- Supports the right side of a tilting camera under a floating carrier plate.
- Datum: the camera's pivot on the craft's mid-plane. X is forward, Y here counts outward to the right, Z up.
- Camera: its side seat lies at Y 10, with M2 threads at the pivot and 8 mm above it. It tilts from level to 30° nose up and must stop at both ends. The angle is set by hand and must then hold.
- Carrier: 1.5 mm thick, underside at Z 3.1. Its rail runs from Y 11.5 to 14.8. Inside the rail, its crossbar reaches forward to X −5.2 at Y 11.4, and the cheek must clear it. A 1.7 mm hole for an M1.6 screw from above is at X −7.8, Y 12.9.
- A rubber damper comes up at X 12.2, Y 15.3. Its 3.5 mm neck is 2.7 mm long and must hold carrier and cheek together.
- Load: the camera weighs 18 g with its hood; ten times that, shared by two sides, is 0.9 N.
- One a craft, 1,000 a year.

With under 1 N to carry, stiffness and price rule, not strength. PA12 is powder printed with the wall lying flat, and the arc slot and the countersink need no tooling.

The wall is 1.4 mm thick and fits between the camera's seat at 10 mm and the rail at 11.5 mm. It rises past the carrier, so the pivot screw's head sits below the carrier and the clamping screw's head above it.

The clamping screw runs in a slot 2.2 mm wide at 8 mm radius. The slot's ends are placed to allow for the screw's play, so they stop the camera at 0 and 30°.

A foot under the rail is 1.2 mm thick: with the carrier's 1.5 mm it fills the damper's 2.7 mm neck. The damper hole is countersunk below to lead the rubber in. At the rear, a boss 4 mm deep with a 1.3 mm pilot takes a thread-forming screw.

The part in build123d (millimetres):

```python
"""Right cheek. X is measured from the craft's centre, with the pivot at X 30.4, and Z from the carrier's underside, 3.1 above the pivot.
The right side lies at negative Y."""

import math
from functools import cache
from build123d import *

M2_HOLE = 2.2
PIVOT_X = 30.4
PIVOT_Z = 25.4
TILT_MAX = 30
CAMERA_SEAT = 20
LOCK_R = 8
CARRIER_Z, CARRIER_T, CARRIER_X, RAIL_Y = 28.5, 1.5, (19.1, 22.5), (11.5, 14.8)
CHEEK_FOOT = 1.2
CHEEK_SCREW = (22.6, 12.9)
FRONT_DAMPER = (42.6, 15.3)
FRONT_NECK = 3.5
FORK_TIP_R = 2.8
DAMPER_BARB = 0.4
M2 = (2, 0.4, 3.5, 1.3, 1.3)
HANGING = (Align.CENTER, Align.CENTER, Align.MAX)


def outline(corners, plane=Plane.XY):
    """A closed outline through corners (x, y, radius)."""
    with BuildSketch(plane) as sketch:
        with BuildLine():
            FilletPolyline([c[:2] for c in corners], radius=[c[2] for c in corners], close=True)
        make_face()
    return sketch.sketch


def rail_tip():
    """The end of a rail round its front damper, outer edge first."""
    x, y = FRONT_DAMPER
    return [(x - 4.6, RAIL_Y[1], 2), (x - 1.2, y + FORK_TIP_R, 2.6), (x + FORK_TIP_R, y + FORK_TIP_R, 2.6), (x + FORK_TIP_R, y - FORK_TIP_R + 0.3, 2.6), (x - 5, RAIL_Y[0], 8)]


@cache
def make_left_cheek():
    """Z is measured from the carrier's underside."""
    pivot, inner = (PIVOT_X, PIVOT_Z - CARRIER_Z), CAMERA_SEAT / 2
    slack = math.degrees((M2_HOLE - M2[0]) / 2 / LOCK_R)
    back, front = CARRIER_X[1] + 3, PIVOT_X + 6
    wall = [(back, -CHEEK_FOOT, 0), (PIVOT_X - 2.2, pivot[1] - 2.4, 2), (PIVOT_X + 2.4, pivot[1] - 2.4, 2), (front, -CHEEK_FOOT, 0), (front, CARRIER_T, 1),
            (PIVOT_X + 1.8, 7.4, 2.4), (back - 2.2, 6.4, 2.4), (back - 1, CARRIER_T + 0.8, 0), (back, CARRIER_T + 0.2, 0)]
    foot = [(CHEEK_SCREW[0] - 2, RAIL_Y[1], 1.8), *rail_tip()[:-1], (front, RAIL_Y[0], 0), (front, RAIL_Y[0] - 0.5, 0), (CHEEK_SCREW[0] - 2, RAIL_Y[0] - 0.5, 1.8)]
    with BuildPart() as cheek:
        extrude(outline(wall, Plane.XZ.offset(-inner)), RAIL_Y[0] - inner - 0.1, dir=(0, 1, 0))
        extrude(outline(foot), CHEEK_FOOT, dir=(0, 0, -1))
        with Locations(CHEEK_SCREW):
            Cylinder(1.75, 4, align=HANGING)
            Hole(0.65)  # pilot of a thread-forming screw
        with Locations(Pos(*FRONT_DAMPER, -CHEEK_FOOT) * Rot(X=180)):
            CounterSinkHole(FRONT_NECK / 2, FRONT_NECK / 2 + DAMPER_BARB, counter_sink_angle=90)  # leads the damper's head in
        with BuildSketch(Plane.XZ):
            with Locations(pivot):
                Circle(M2[0] / 2 + 0.1)
                with PolarLocations(LOCK_R, 2, 90 + slack, 2 * (TILT_MAX - 2 * slack)):
                    Circle(M2_HOLE / 2)
            with BuildLine():
                low, high = (CenterArc(pivot, LOCK_R + side * M2_HOLE / 2, 90 + slack, TILT_MAX - 2 * slack) for side in (-1, 1))
                Line(low @ 0, high @ 0)
                Line(low @ 1, high @ 1)
            make_face()
        extrude(amount=-RAIL_Y[0], mode=Mode.SUBTRACT)
    return cheek.part


with BuildPart() as cheek:
    add(make_left_cheek())
    mirror(about=Plane.XZ, mode=Mode.REPLACE)

result = cheek.part
```
